Two of these side plates, welded upright on a base plate, hold the idler at the bottom of a lift chain. Each lift has two idlers, so 160 plates a year.

From the top of the base, the idler's axle stands at 87 mm with a new chain. The axle is an M16 bolt, which clamps the idler's 40 mm long inner ring between the two plates. The idler is 112 mm across its teeth. The base is 110 mm long in the plane of the wheel, and nuts 6 mm high lie on it beneath the idler, with the ends of their bolts standing 9 mm above the base.

The chain's pitch is 19.05 mm, and the axle must be able to take up one pitch of wear. Springs pull the whole fork down against the chain, with up to 1.1 kN on each plate. The surroundings are dry, but dusty and oily.

Chain wear has to be taken up at the axle, so each cheek has an upright slot instead of a hole. Lowering an idler lengthens the path of both runs, so 11 mm of movement takes up 22 mm of chain, more than one pitch. The slot is 17.5 mm wide for the M16 bolt and allows 11 mm either way from 87 mm. At its lowest the idler still clears the base by 20 mm and the chain round it by 15 mm, well above the nuts and their bolts.

The cheek is 70 mm wide and 122 mm high, with 20 mm radii on its top corners. That leaves 26 mm of steel on each side of the slot and 15 mm above it. In 9.5 mm S235 the pull gives only about 2 MPa, so strength isn't the limit. The thick plate stays flat under the clamped bolt.

Laser cutting makes outline and slot in one pass. The welded fork is then zinc plated.

CAD program (FreeCAD, mm):

```python
"""Fork cheek. In the slot the idler is set lower as the chain wears, which takes up more than a pitch."""

import FreeCAD as App
import Part
from FreeCAD import Vector

RIB_T = 9.53
PLATE_T = 12.7
THICK = 15.88
CLEAR = {4: 4.5, 5: 5.5, 6: 6.6, 8: 9, 10: 11, 12: 13.5, 16: 17.5, 24: 25}
GUIDEWAY = dict(top=36)
PAD_T = 10
RAIL_TOP = 198
SHOE_PAD = (70, 200, 6)
DECK = RAIL_TOP + PAD_T + GUIDEWAY["top"] + SHOE_PAD[2]  # underside of the shoes
SHOE_TOP = DECK + THICK
GANTRY_TUBE = (120, 120, 4)
HEAD_TOP = 1695
FLANGE_TOP = SHOE_TOP + THICK
SILL_Z = FLANGE_TOP + GANTRY_TUBE[1] / 2
SILL_TOP = SILL_Z + GANTRY_TUBE[1] / 2
UCP208 = dict(h=49.2)
LIFT_SHAFT_Z = HEAD_TOP + UCP208["h"]
CHAIN = dict(pitch=19.05, links=146)  # ANSI B29.1 60H
TEETH = 17
CHAIN_SPAN = (CHAIN["links"] - TEETH) / 2 * CHAIN["pitch"]
IDLER_Z = LIFT_SHAFT_Z - CHAIN_SPAN
FORK_W = 70
FORK_TAKE_UP = 22
FORK_FLOAT = 14  # the fork hangs in its chain this far above the sill, and the springs pull it down
FORK_Z = SILL_TOP + FORK_FLOAT

axle = IDLER_Z - FORK_Z - PLATE_T
top = axle + FORK_W / 2
cheek = Part.makeBox(RIB_T, FORK_W, top, Vector(-RIB_T / 2, -FORK_W / 2, 0))
corners = [
    e for e in cheek.Edges
    if abs(e.CenterOfMass.x) < 0.01
    and abs(abs(e.CenterOfMass.y) - FORK_W / 2) < 0.01
    and abs(e.CenterOfMass.z - top) < 0.01
]
cheek = cheek.makeFillet(20, corners)

r = CLEAR[16] / 2
low = axle - FORK_TAKE_UP / 2
high = axle + FORK_TAKE_UP / 2
a = Vector(-RIB_T, r, low)
b = Vector(-RIB_T, r, high)
c = Vector(-RIB_T, -r, high)
d = Vector(-RIB_T, -r, low)
outline = Part.Wire([
    Part.LineSegment(a, b).toShape(),
    Part.Arc(b, Vector(-RIB_T, 0, high + r), c).toShape(),
    Part.LineSegment(c, d).toShape(),
    Part.Arc(d, Vector(-RIB_T, 0, low - r), a).toShape(),
])
slot = Part.Face(outline).extrude(Vector(2 * RIB_T, 0, 0))
cheek = cheek.cut(slot)

result = cheek
Part.show(result)
```
